A hospital robot's power and control boards, contactors and safety controller, about 1 kg together, hang on one upright panel behind its cabinet. From the panel's middle, x to the right and y up, the cabinet's two posts are 25 mm wide and offer M4 threads at x ±218.5, y ±90; a 220 x 130 board sits at (-25, -55) and a 170 x 66 board at (-100, 70), both with M3 holes 5 mm in from the edges at the corners and the middle of the long sides, the larger also at the middle of its right side. Two contactors at (182, -10) and (122, -10) have M4 holes 34 above and below, and a safety controller at (80, 80) has them 62 to each side. Everything is fitted and serviced from the rear only, and the volume is 300 a year.

Rear-only access rules out loose nuts behind the panel. I therefore make it a plain sheet with holes for pressed-in standoffs and studs: thirteen of 4.2 mm for the boards, six of 4 mm for the contactors and the controller.

- The sheet is 2 mm aluminium 5052, cut by laser and folded. It is light and needs no paint indoors.
- It is 462 wide, so its ends cover the full width of both posts, and 270 high, which takes in both boards.
- Lips 15 deep along the top and bottom point to the rear. They stiffen the long span between the posts and leave the face toward the cabinet flat.
- The four mounting holes are 5.5 for M4 screws. That gives 0.75 mm of play all round for threads set in a welded frame.

The holes for the pressed hardware are drilled, since it needs a clean round hole to grip.

The part in FreeCAD (millimetres):

```python
"""Board tray. The electrical panel."""

import FreeCAD as App
import Part
from FreeCAD import Vector

COVER_HOLE = 5.5
STANDOFF_HOLE = 4.2
TRAY_T = 2
PANEL_HALF = 135
PANEL_LIP = 15
PANEL_SCREW_Y = 90
POWER_BOARD = (220, 130)
POWER_BOARD_AT = (-25, -55)
CONTROL_BOARD = (170, 66)
CONTROL_BOARD_AT = (-100, 70)
BOARD_EDGE = 5
CONTACTOR_AT = [(182, -10), (122, -10)]
CONTACTOR_SCREWS = 34
SAFETY_AT = (80, 80)
SAFETY_SCREWS = 62
POWER_BOARD_POST = (POWER_BOARD[0] / 2 - BOARD_EDGE, 0)
TUBE = 25
FRAME_IN = 206
FRAME_X, FRAME_OUT = FRAME_IN + TUBE / 2, FRAME_IN + TUBE
SIDES = (1, -1)  # right, left


def grid(across, along, x=0.0, y=0.0):
    return [(x + i * across / 2, y + j * along / 2) for i in SIDES for j in SIDES]


def bores(points, d, depth):
    """Round holes through the floor of the tray."""
    return [Part.makeCylinder(d / 2, depth, Vector(x, y, 0)) for x, y in points]


def rounded_block(half, bottom, radius):
    """Block as long as the tray, up to the top of its lips, with its two long bottom edges rounded."""
    block = Part.makeBox(2 * FRAME_OUT, 2 * half, PANEL_LIP - bottom, Vector(-FRAME_OUT, -half, bottom))
    edges = [e for e in block.Edges if abs(e.CenterOfMass.z - bottom) < 1e-4 and abs(e.CenterOfMass.x) < 1e-4]
    return block.makeFillet(radius, edges)


BOARD_HOLES = [p for (w, h), (x, y) in ((POWER_BOARD, POWER_BOARD_AT), (CONTROL_BOARD, CONTROL_BOARD_AT)) for p in grid(w - 2 * BOARD_EDGE, h - 2 * BOARD_EDGE, x, y) + [(x, y + s * (h / 2 - BOARD_EDGE)) for s in SIDES]]
BOARD_HOLES += [(POWER_BOARD_AT[0] + POWER_BOARD_POST[0], POWER_BOARD_AT[1] + POWER_BOARD_POST[1])]
PANEL_HOLES = grid(2 * FRAME_X, 2 * PANEL_SCREW_Y)
PANEL_STUDS = [(x, y + s * CONTACTOR_SCREWS) for x, y in CONTACTOR_AT for s in SIDES] + [(SAFETY_AT[0] + s * SAFETY_SCREWS, SAFETY_AT[1]) for s in SIDES]

t = TRAY_T
tray = rounded_block(PANEL_HALF, 0, 2 * t).cut(rounded_block(PANEL_HALF - t, t, t))
for points, d in ((PANEL_HOLES, COVER_HOLE), (BOARD_HOLES, STANDOFF_HOLE), (PANEL_STUDS, 4)):
    tray = tray.cut(bores(points, d, t))

result = tray.removeSplitter()
Part.show(result)
```
